Please design the rail that joins the front and rear posts on each side of a machine frame, at the level between two process heads. The posts are 25 mm square tube in stainless 304, with 525 mm clear between them. Measure from the front post's rear face.

- A 25 mm square cross rail meets the inner face, centred at 426, tops level. It carries the rear of the upper head. Allow the whole 60 kg on it, so 60 × 9.81 / 2 = 294 N a side.
- A plastic drawer bay hangs from the inner face by M5 screws at 42 and 342, 12.5 below the top. Allow 150 N on each. Its wall stands 26 mm inside the posts' outer faces and slides past the rail at assembly.

Left and right should be one part. It lives indoors, with occasional drips of water. Yearly need: 300.

Two posts 525 mm apart, a cross rail and a drawer bay define this rail. It is sawn from 25 × 25 × 2 square tube of stainless 304, which welds to the posts and leaves 1 mm to the bay's wall.

Even with all 594 N at mid-length and the ends free to turn, the stress is 594 × 525 / 4 / 1,230 mm³ = 63 MPa, well within 304's strength.

A 2 mm wall holds only two and a half turns of an M5 thread, so the bay's screws get blind rivet nuts, in 7 mm holes at 42 and 342. The holes are countersunk to 9 mm: the nuts' heads lie flush, and the bay slides past them.

Both holes sit at mid-height. There the bending stress is lowest, and the same rail, rolled half a turn, serves the other side. They also let the gas out while the ends are welded shut, so no separate vent is needed.

CAD program (CadQuery, mm):

```python
"""Bay rail."""

import cadquery as cq

PP = 12
TUBE, TUBE_WALL, TUBE_R = 25, 2, 3
FRONT_POST_Y = 185.5
REAR_POST_Y = 735.5
POST_FRONT = FRONT_POST_Y - TUBE / 2
SIDE_RAIL_L = REAR_POST_Y - FRONT_POST_Y - TUBE
RIVET_NUT_D = 7
RIVET_NUT_HEAD = 9
BAY_Y = 138
BAY_SCREW_Y = (90, 390)


def square_bar(width, radius, length):
    return cq.Workplane("XZ").rect(width, width).extrude(-length).edges("|Y").fillet(radius)


def square_tube(length):
    bore = square_bar(TUBE - 2 * TUBE_WALL, TUBE_R - TUBE_WALL, length)
    return square_bar(TUBE, TUBE_R, length).cut(bore)


def rivet_holes(tube, plane, points):
    """Countersunk holes through one wall of a tube, for rivet nuts."""
    return (
        tube.copyWorkplane(cq.Workplane(plane))
        .pushPoints(points)
        .cskHole(RIVET_NUT_D, RIVET_NUT_HEAD, 90, depth=TUBE_WALL)
    )


rail = square_tube(SIDE_RAIL_L)
rail = rivet_holes(
    rail,
    cq.Plane.named("ZY", origin=(-TUBE / 2, 0, 0)),
    [(0, BAY_Y + PP + y - POST_FRONT - TUBE) for y in BAY_SCREW_Y],
)

result = rail
```
